This is the top of a cart's cabinet, and a robot arm stands on it, held only by three switchable magnets. The cabinet is 620 × 400 mm outside, with a 30 mm wide frame all round to rest on.

Measure from the roof's middle, which is also the arm's first axis, with y to the rear. The magnets are 64 mm square, rated at 2,450 N each on thick steel, and stand at (0, −160) and (±160, 115). Two Ø8 × 16 dowels, pressed into the roof at (±141.2, 101.8), reach 6 mm into the rear magnets. M8 screws hold the roof to the posts at (±295, ±185), and nothing may stand proud there. Also provide four M8 threads on a 200 mm square round the middle.

The arm pulls one magnet with up to 850 N and loads each dowel with 826 N sideways. 150 a year, coated.

The magnets decide the thickness: thin sheet can't carry their flux, and the pull drops. I use 12 mm S235 plate.

Bending agrees. Against an upward pull only the corner screws hold the roof. With 850 N on a rear magnet, 135 mm from one end of their 590 mm span, the moment is 850 × 135 × 455 / 590 = 88 N m. On a strip 100 mm wide that gives 37 MPa at 12 mm. At 3 mm it would be about 590 MPa, above yield.

The plate is laser cut to 620 × 400 with 4 mm corners, then drilled. The post screws are countersunk, so the top stays flat. The dowel holes are reamed through at Ø8, and each pin sits 10 mm deep. At 826 N a pin sees 16 MPa in shear. The four M8 threads are tapped straight into the plate and need no nuts.

The part in build123d (millimetres):

```python
"""Roof."""

from math import radians, sin, tan
from typing import NamedTuple
from build123d import *

CART_W = 620
CABINET_D = 400
ROOF_T = 12
TUBE = 30
J1_Y = 200
MAGNETS = ((0, -160, 0), (160, 115, 125), (-160, 115, -125))  # x, y from the first axis, and turn
MAGNET_PIN = (8, 16)
MAGNET_PIN_Y = 23
ROOF_THREADS = 200  # square of M8 holes round the first axis
THREADS = {2.5: (0.45, 2.9, 4.5, 5.5), 3: (0.5, 3.4, 5.5, 6.72), 4: (0.7, 4.5, 7, 8.96), 5: (0.8, 5.5, 8.5, 11.2),
           6: (1, 6.6, 10, 13.44), 8: (1.25, 9, 13, 17.92), 16: (1.5, 17, 24, 0), 20: (1.5, 21, 30, 0)}
Y = Vector(0, 1, 0)
Z = Vector(0, 0, 1)
CUT = Mode.SUBTRACT


def outline(points, plane=Plane.XY, chamfered=False):
    """A face through corner points. A third number rounds that corner; in a turned section it chamfers it, and a negative one rounds it."""
    ends, flat = [], [Vector(*p[:2]) for p in points]
    for k, p in enumerate(flat):
        size = points[k][2] if len(points[k]) > 2 else 0
        a, b = (flat[k - 1] - p).normalized(), (flat[(k + 1) % len(flat)] - p).normalized()
        half = radians(a.get_angle(b)) / 2
        if not size:
            ends.append((p,))
        elif chamfered and size > 0:
            ends.append((p + a * size, p + b * size))
        else:
            back = abs(size) / tan(half)
            ends.append((p + a * back, p + (a + b).normalized() * abs(size) * (1 / sin(half) - 1), p + b * back))
    edges = []
    for corner, following in zip(ends, ends[1:] + ends[:1]):
        if len(corner) > 1:
            edges.append(Edge.make_three_point_arc(*corner) if len(corner) == 3 else Edge.make_line(*corner))
        if (corner[-1] - following[0]).length > 1e-6:
            edges.append(Edge.make_line(corner[-1], following[0]))
    face = Face(Wire(edges))
    return plane * (face if face.normal_at().Z > 0 else -face)


def half_section(points):
    """(radius, z) corners of a turned piece."""
    return outline(points, Plane.XZ, chamfered=True)


def both(size, middle=0):
    return middle - size / 2, middle + size / 2


def corners(size, z=0, middle=(0, 0)):
    return [Vector(x, y, z) for x in both(size[0], middle[0]) for y in both(size[1], middle[1])]


def point(place, p=(0, 0, 0)):
    return (place * Pos(p)).position


class Drilling(NamedTuple):
    """One hole, from its mouth along its axis."""

    at: Vector
    along: Vector
    d: float
    depth: float
    blind: bool = False
    thread: float = 0
    thread_depth: float = 0
    sink: float = 0
    bore: tuple = ()
    reamed: bool = False


def clearance(at, along, m, depth, sink=0, bore=0):
    return Drilling(Vector(at), along, THREADS[m][1], depth, sink=sink, bore=(THREADS[m][2] + (1 if m > 3 else 0.5), bore) if bore else ())


def tapped(at, along, m, depth, blind=True):
    pitch = THREADS[m][0]
    return Drilling(Vector(at), along, round(m - pitch, 2), depth + 3 * pitch * blind, blind, m, depth)


def reamed(at, along, d, depth, blind=True):
    return Drilling(Vector(at), along, d, depth, blind, reamed=True)


def drill(holes):
    """Cuts the holes; threads stand at their major diameter."""
    tools = []
    for h in holes:
        r = (h.thread or h.d) / 2
        points = [(0, 1), (r, 1)]
        if h.sink:
            points = [(0, 1), (h.sink / 2 + 1, 1), (r, r - h.sink / 2)]
        if h.bore:
            points = [(0, 1), (h.bore[0] / 2, 1), (h.bore[0] / 2, -h.bore[1]), (r, -h.bore[1])]
        if h.thread and h.blind:
            points += [(r, -h.thread_depth), (h.d / 2, -h.thread_depth)]
        points += [(h.d / 2, -h.depth), (0, -h.depth - 0.3 * h.d)] if h.blind else [(r, -h.depth - 0.8), (0, -h.depth - 0.8)]
        tools.append(Plane(h.at, z_dir=-h.along) * Solid.revolve(half_section(points), 360, Axis.Z))
    add(tools, mode=CUT)


class Sheet(NamedTuple):
    """A sheet metal piece: its flat, and its bends from the outermost in, each as (middle of the line, way to the flange, angle, length)."""

    flat: Sketch
    t: float
    bends: tuple = ()
    holes: tuple = ()  # drilled after bending


def allowance(t, angle=90):
    """Length of a bend in the flat; the inside radius is the thickness."""
    return radians(abs(angle)) * 1.38 * t


def folded(sheet):
    t, solid = sheet.t, Solid.extrude(sheet.flat.face(), Z * sheet.t)
    for at, way, angle, span in sheet.bends:
        wide = allowance(t, angle)
        frame = Plane(Vector(*at) - way * wide / 2, x_dir=way, z_dir=Z).location
        local = frame.inverse() * solid
        beyond = lambda x: Solid.make_box(2000, span + 0.2, 2000, Plane((x, -span / 2 - 0.1, -1000)))
        hinge = Axis((0, 0, 2 * t if angle > 0 else -t), (0, -1 if angle > 0 else 1, 0))
        roots = [f for s in (local & beyond(0)).solids() for f in s.faces() if f.bounding_box().max.X < 1e-4]
        arcs = [Solid.revolve(f, abs(angle), hinge) for f in roots]
        legs = [(Pos(-wide, 0, 0) * s).rotate(hinge, abs(angle)) for s in (local & beyond(wide)).solids()]
        solid = frame * local.cut(beyond(0)).solids()[0].fuse(*arcs, *legs).solid()
    return solid


def magnet_place(x, y, turn):
    return Location((x, y, 0), (0, 0, turn))


def roof_screws():
    return [clearance(p, -Z, 8, ROOF_T, sink=THREADS[8][3] + 0.1) for p in corners((CART_W - TUBE, CABINET_D - TUBE), ROOF_T)]


def roof_pins():
    """They take the first axis's torque off the magnets' friction, and bring the base back to its taught place."""
    return [reamed(point(magnet_place(*m), (0, MAGNET_PIN_Y, ROOF_T)) + Y * (J1_Y - CABINET_D / 2), -Z, MAGNET_PIN[0], ROOF_T, False) for m in MAGNETS[1:]]


def roof_sheet():
    with BuildSketch() as flat:
        RectangleRounded(CART_W, CABINET_D, 4)
    spare = [tapped(p, -Z, 8, ROOF_T, False) for p in corners((ROOF_THREADS, ROOF_THREADS), ROOF_T, (0, J1_Y - CABINET_D / 2))]
    return Sheet(flat.sketch, ROOF_T, holes=roof_screws() + roof_pins() + spare)


sheet = roof_sheet()

with BuildPart() as piece:
    add(folded(sheet))
    if sheet.holes:
        drill(sheet.holes)

result = piece.part
```
